- Two of these close the ends of a fuse cutout's insulator and carry its contacts: 40,000 a year.
- Datum: the insulator rod's axis and the fitting's flat outer face.
- Rod: glass epoxy, 24 mm diameter, ending 3 mm inside the outer face. It must be gripped without drilling or heat.
- Contacts: clamped on the outer face by one M8 bolt, 65 mm from the axis, with an 18 mm washer on the inner face.
- At the lower end, the hinge has a wall 77 mm from the axis that faces the fitting's end and keeps the hinge from turning.
- Rubber is moulded over the rod end to 45 mm diameter, and over the arm's root to 35 mm wide. Cover of 3 mm or more.
- Worst load: a knock of about 80 Nm, which bends the lower one when the fuse holder drops.
- Rain, salt and dust.

A deep round socket and a flat arm in one piece suit investment casting, with socket and bolt hole cored. Cast steel can be squeezed onto the rod, so the socket is cast wide and crimped to size, which needs neither glue nor a hole in the glass.

The socket is 36 mm outside, which leaves a 6 mm wall and 4.5 mm of rubber. It takes in 25 mm of rod and grips 15 mm of it, since the arm keeps the crimping dies off the outer 10 mm of the socket and they cannot press on the 3 mm of its rounded rim. A 3 mm floor closes the end.

The arm is 28 × 10 mm. Its modulus is 467 mm³, so 80 Nm gives 171 MPa. Across the bolt hole it could reach 250 MPa if the clamped hinge did not help, so this needs a drop test. It ends 76.5 mm from the axis: this supports the whole washer and leaves 0.5 mm to the hinge's wall. Its edges are rounded by 1.5 mm and the socket's rim by 3 mm, because no sharp edge may lie under the rubber. The rubber also covers the socket's 36 mm edge at the outer face, which would otherwise be sharp: it is rounded by 1.5 mm, in one run with the arm's edges. The casting is galvanised before crimping.

The model, in FreeCAD:

```python
"""End fitting."""

import FreeCAD as App
import Part
from FreeCAD import Vector

BOLT_HOLE = 9
BOLT_X = 65
ROD_D = 24
ROD_Z = 8
SOCKET_D, SOCKET_H = 36, 28
LUG_Z, LUG_T, LUG_W, LUG_L = 5, 10, 28, 76.5
bore = ROD_D
outside = SOCKET_D

lug = Part.makeBox(LUG_L, LUG_W, LUG_T, Vector(0, -LUG_W / 2, 0))
end_corners = [e for e in lug.Edges
               if e.CenterOfMass.x > LUG_L - 0.01 and e.BoundBox.ZLength > LUG_T / 2]
lug = lug.makeFillet(4, end_corners)
lug = lug.makeFillet(1.5, [e for e in lug.Edges if e.CenterOfMass.z > LUG_T - 0.01])

socket = Part.makeCylinder(outside / 2, SOCKET_H)
socket = socket.makeFillet(3, [e for e in socket.Edges if e.CenterOfMass.z > SOCKET_H - 0.01])

fitting = lug.fuse(socket).removeSplitter()
# At the outer face one rounding runs round arm and socket: rubber covers the socket's edge too
fitting = fitting.makeFillet(1.5, [e for e in fitting.Edges if e.CenterOfMass.z < 0.01])
fitting = fitting.cut(Part.makeCylinder(bore / 2, SOCKET_H, Vector(0, 0, ROD_Z - LUG_Z)))
fitting = fitting.cut(Part.makeCylinder(BOLT_HOLE / 2, LUG_T + 2, Vector(BOLT_X, 0, -1)))

result = fitting
Part.show(result)
```
